A clear plastic screen, 4 mm thick and just under 4 kg, covers the live parts behind a cabinet's door. It stands well behind the front posts, so six brackets, three on each side, have to reach back to it. I'd like the same part left and right, which makes 1,800 a year.

Datum: the post's inner face, and the plane of the screen's back. The post begins 205 mm ahead of that plane. It has 4.5 mm round holes 240 mm ahead, one above the other at 25 mm pitch; a bracket's middle lies halfway between two of them. The screen has an 8 mm hole, 38 mm in from the post's face and level with the bracket's middle. It is removed from the front for service, with one hand free to hold it.

A thin side guard lies along the bracket's inner side and is fixed to it 105 mm ahead of the screen's back. The surroundings are dry.

The bracket bridges 205 mm from post to screen and then turns inward behind the screen. A strip with one bend does this. I cut it from 2 mm galvanised DX51D, which needs no coating in a dry cabinet.

The long leg is 250 mm and lies flat on the post, so the side guard can lie flat on it in turn. It stands on edge, 45 mm high, and its two 6 mm holes are 25 mm apart, so the screen's weight cannot turn it. Each bracket bears about 6 N, which at 240 mm from the holes gives 6 x 240 / (2 x 45² / 6) = 2 MPa.

The short leg reaches 50 mm inward, 12 mm past the screen's hole. It has a 6 mm hole for a pressed-in M6 stud. The screen hangs on the studs while its nuts are put on, which leaves a hand free.

All holes are symmetrical about the middle of the height. The bracket therefore fits the other side when turned over.

CAD program (build123d, mm):

```python
"""Screen bracket. The origin lies on the post's inner face and the screen's back."""

from build123d import *

BOTH = (1, -1)
OPENING = 340  # half the room between two posts
GRID = 25
GRID_Y = 375
BRACKET_H = 45
BRACKET_T = 2
BRACKET_TIP = 290
SCREEN_BOLT_X = 302
GUARD_SCREW_Y = 240
SWITCH_Y = 125
SCREEN_Y = SWITCH_Y + 10


def disc(diameter, at=(0, 0)):
    with BuildSketch() as shape:
        with Locations(at):
            Circle(diameter / 2)
    return shape.sketch


def folded(path, thickness, radius):
    """Section of a bent sheet: path is its middle line, radius the inner bend radius."""
    with BuildSketch() as section:
        with BuildLine():
            FilletPolyline(*path, radius=radius + thickness / 2)
        trace(line_width=thickness)
    return section.sketch


def prism(sketch, start, end, plane=Plane.XY, draft=0):
    """The sketch drawn out along the plane's normal; with draft it narrows toward end."""
    with BuildPart() as solid:
        for face in sketch.faces():
            face = face if face.normal_at().Z * (end - start) > 0 else -face
            extrude(plane.offset(start) * face, abs(end - start), taper=draft)
    return solid.part


def pins(diameter, places, start, end, plane=Plane.XY, draft=0):
    return [prism(disc(diameter, at), start, end, plane, draft) for at in places]


def cut(shapes):
    add(shapes, mode=Mode.SUBTRACT)


t, reach = BRACKET_T / 2, GRID_Y - SCREEN_Y
with BuildPart() as bracket:
    extrude(folded([(BRACKET_TIP - OPENING, -t), (-t, -t), (-t, reach + 8)], BRACKET_T, BRACKET_T), BRACKET_H / 2, both=True)
    fillet(bracket.edges().filter_by(Axis.Y).group_by(Axis.X)[0], 5)
    cut(pins(6, [(reach, s * GRID / 2) for s in BOTH], -BRACKET_T, 0, Plane.YZ))
    cut(pins(6, [(SCREEN_BOLT_X - OPENING, 0)], 0, BRACKET_T, Plane.XZ))
    cut(pins(3.4, [(GUARD_SCREW_Y - SCREEN_Y, 0)], -BRACKET_T, 0, Plane.YZ))

result = bracket.part
```
